In a robot's wrist drive an 18-tooth flanged motor pulley drives this wheel at 4:1 through a 9 mm wide HTD 3M belt. The wheel passes 2.7 N m at peak to a 10 mm shaft. Measured from the arm frame's underside, the belt's middle runs at 44, the shaft's 14 mm collar ends at 43.5, and the next pulley on the shaft begins at 50 and clamps the wheel down. A 3 mm key stands 1.2 mm out of the shaft from 44 to 58. Beneath the wheel a fixed bearing boss, 36 mm across, rises to 42.5 round the shaft. We build 500 arms a year, and the motor reverses all day.

Four times 18 is 72 teeth, 68 mm across. The wheel is turned from toothed 6061 bar, broached for its key and anodised.

The belt's height and the bearing boss want the same space, so the wheel is dished. Its rim runs from 38 to 50, 12 mm for a 9 mm belt. A hollow 40 mm across and 5.5 deep leaves 2 mm round the boss and 1 mm above it. The 6.5 mm web that remains is also the hub, gripped between collar and pulley.

The key bears on about 4.5 mm of straight side in the web: 2.7 N m / 5 mm = 540 N, over 4.5 x 1.2 mm, makes 100 MPa. That is within 6061-T6, and the clamping takes a share of it.

There are no flanges, since the motor pulley already guides the belt.

The part in build123d (millimetres):

```python
"""Idler wheel."""

import math
from typing import NamedTuple
from build123d import *

UP = (0, 0, 1)
PITCH = {3: 0.5, 4: 0.7, 5: 0.8, 6: 1, 8: 1.25, 32: 1.5, 36: 1.5}  # ISO coarse threads, and the fine threads M32 x 1.5 and M36 x 1.5
LEAD_IN = 0.5


def polar(r, angle):
    return r * math.cos(math.radians(angle)), r * math.sin(math.radians(angle))


PULLEY_KEY = (3, 14, 1.8, 1.4)
SUPPORT_Z = (96, 110)
BALL_BORE = 10
PULLEY_FLANGE = 1
PULLEY_ROOM = 1
WHEEL_W = 12
WHEEL_DISH = (40, 5.5)


class Toothing(NamedTuple):
    """A round tooth of ISO 13050 type H. back and land: from the belt's pitch line; tooth and groove: radius and depth; tip: the radius at the groove's mouth."""
    pitch: int
    back: float
    land: float
    tooth: tuple
    groove: tuple
    tip: float

    def radius(self, teeth):
        return teeth * self.pitch / (2 * math.pi)

    def outside(self, teeth):
        return round(2 * (self.radius(teeth) - self.land), 2)


HTD_3M = Toothing(pitch=3, back=0.8, land=0.38, tooth=(0.86, 1.2), groove=(0.88, 1.28), tip=0.3)
HTD_5M = Toothing(pitch=5, back=1.17, land=0.57, tooth=(1.49, 2.06), groove=(1.52, 2.16), tip=0.48)


class Stage(NamedTuple):
    """One belt: teeth of the large pulley, the small one behind it and the belt; its width, and the height of its middle."""
    form: Toothing
    large: int
    small: int
    teeth: int
    width: float
    z: float

    @property
    def centres(self):
        step, c = self.form.radius(self.large - self.small), self.teeth * self.form.pitch / 2
        for _ in range(20):
            a = math.asin(step / c)
            c = ((self.teeth - (self.large + self.small) / 2) * self.form.pitch / 2 - step * a) / math.cos(a)
        return c

    @property
    def slant(self):
        return math.asin(self.form.radius(self.large - self.small) / self.centres)

    @property
    def height(self):
        """Of the small pulley, over its flanges."""
        return self.width + PULLEY_ROOM + 2 * PULLEY_FLANGE

    @property
    def foot(self):
        return self.z - self.height / 2

    @property
    def bar(self):
        """A round that holds the toothed bar of the large pulley."""
        return math.ceil(self.form.outside(self.large) + LEAD_IN)

    def first_tooth(self, turn):
        """Where along the belt its first tooth lies, with the large pulley turned so many degrees."""
        return (math.pi / 2 - self.slant - math.radians(turn)) * self.form.radius(self.large) % self.form.pitch

    def small_turn(self, turn):
        along = (self.first_tooth(turn) - self.centres * math.cos(self.slant)) % self.form.pitch
        return math.degrees(math.pi / 2 - self.slant - along / self.form.radius(self.small)) % (360 / self.small)


J4_FIRST = Stage(HTD_3M, 72, 18, 84, 9, 44)
J4_SECOND = Stage(HTD_5M, 42, 14, 85, 15, 59)
WHEEL_Z = (J4_SECOND.foot - WHEEL_W, J4_SECOND.foot)
WHEEL_SEAT = WHEEL_Z[0] + WHEEL_DISH[1]
IDLER_WHEEL = [(BALL_BORE, WHEEL_SEAT, 0.3), (WHEEL_DISH[0], WHEEL_SEAT), (WHEEL_DISH[0], WHEEL_Z[0], LEAD_IN), *[(J4_FIRST.bar, z) for z in WHEEL_Z], (BALL_BORE, WHEEL_Z[1], 0.3)]


def corners(profile):
    """A turned profile as radius and height, with its chamfers worked out."""
    points, out = [Vector(p[0] / 2, p[1]) for p in profile], []
    for k, p in enumerate(profile):
        if len(p) > 2 and p[2]:
            out += [points[k] + (points[j % len(points)] - points[k]).normalized() * p[2] for j in (k - 1, k + 1)]
        else:
            out.append(points[k])
    return [(p.X, p.Y) for p in out]


def section(profile):
    with BuildSketch(Plane.XZ) as half:
        with BuildLine():
            Polyline(*corners(profile), close=True)
        make_face()
    return half.sketch


def drill_depth(holes):
    """Diameter of the drill, and how deep its full diameter goes in a blind hole."""
    if holes.kind.startswith("tapped"):
        return holes.d - PITCH[holes.d], holes.depth + 3 * PITCH[holes.d]
    return (holes.d - 0.2, holes.depth + 1) if holes.kind == "reamed" else (holes.d, holes.depth)


def drilling(holes):
    """What one of these holes takes away, downward from z = 0."""
    profile = [(0, 0), (holes.d, 0)]
    if holes.counterbore:
        profile = [(0, 0), (holes.counterbore[0], 0), (holes.counterbore[0], -holes.counterbore[1]), (holes.d, -holes.counterbore[1])]
    if holes.countersink:
        profile = [(0, 0), (holes.countersink, 0), (holes.d, (holes.d - holes.countersink) / 2)]
    profile.append((holes.d, -holes.depth))
    if holes.kind.endswith("through"):
        profile.append((0, -holes.depth))
    else:
        d, depth = drill_depth(holes)
        profile += [(d, -holes.depth), (d, -depth)] * (d < holes.d) + [(0, -depth - d / 2 / math.tan(math.radians(70)))]
    with BuildPart() as hole:
        revolve(section(profile), Axis.Z)
    return hole.part


def drill(*sets):
    """Cuts these holes into the part that is being built."""
    for holes in sets:
        one = drilling(holes)
        add([Plane(at, z_dir=-Vector(holes.way)).location * one for at in holes.at], mode=Mode.SUBTRACT)


def oblong(xs, half, z=0.0, radius=0.0):
    """A rectangle from x to x, symmetric in y."""
    with BuildSketch(Plane.XY.offset(z)) as outline:
        with Locations((sum(xs) / 2, 0)):
            Rectangle(xs[1] - xs[0], 2 * half)
        if radius:
            fillet(outline.vertices(), radius)
    return outline.sketch


def keyway(key, bore):
    """In a hub, on its +x side."""
    return oblong((0, bore / 2 + key[3]), key[0] / 2)


def pulley_arcs(form, teeth):
    """A pulley's outline as arcs through three points: tip, groove, tip and land of each tooth, with a groove on +x."""
    r, (round_r, depth) = form.outside(teeth) / 2, form.groove
    groove, reach = Vector(r - depth + round_r, 0), round_r + form.tip
    angle = math.degrees(math.acos((groove.X ** 2 + (r - form.tip) ** 2 - reach ** 2) / (2 * groove.X * (r - form.tip))))
    tip, land = Vector(polar(r - form.tip, angle)), Vector(polar(r, angle))
    flank = groove + (tip - groove) * round_r / reach
    after = [flank, tip + (flank + land - 2 * tip).normalized() * form.tip, land]
    before = [Vector(p.X, -p.Y) for p in reversed(after)]
    tooth = [before, [before[-1], Vector(r - depth, 0), flank], after, [land, Vector(polar(r, 180 / teeth)), Vector(polar(r, 360 / teeth - angle))]]
    return [[p.rotate(Axis.Z, 360 * k / teeth) for p in arc] for k in range(teeth) for arc in tooth]


def pulley_outline(form, teeth):
    with BuildSketch() as outline:
        add(Face(Wire([Edge.make_three_point_arc(*arc) for arc in pulley_arcs(form, teeth)])))
    return outline.sketch


def large_pulley(stage, profile, holes=()):
    """Turned from toothed pulley bar."""
    with BuildPart() as pulley:
        revolve(section(profile), Axis.Z)
        drill(*holes)
        extrude(pulley_outline(stage.form, stage.large), SUPPORT_Z[0], UP, mode=Mode.INTERSECT)
    return pulley.part


with BuildPart() as wheel:
    add(large_pulley(J4_FIRST, IDLER_WHEEL))
    extrude(keyway(PULLEY_KEY, BALL_BORE), WHEEL_Z[1], UP, mode=Mode.SUBTRACT)

result = wheel.part
```
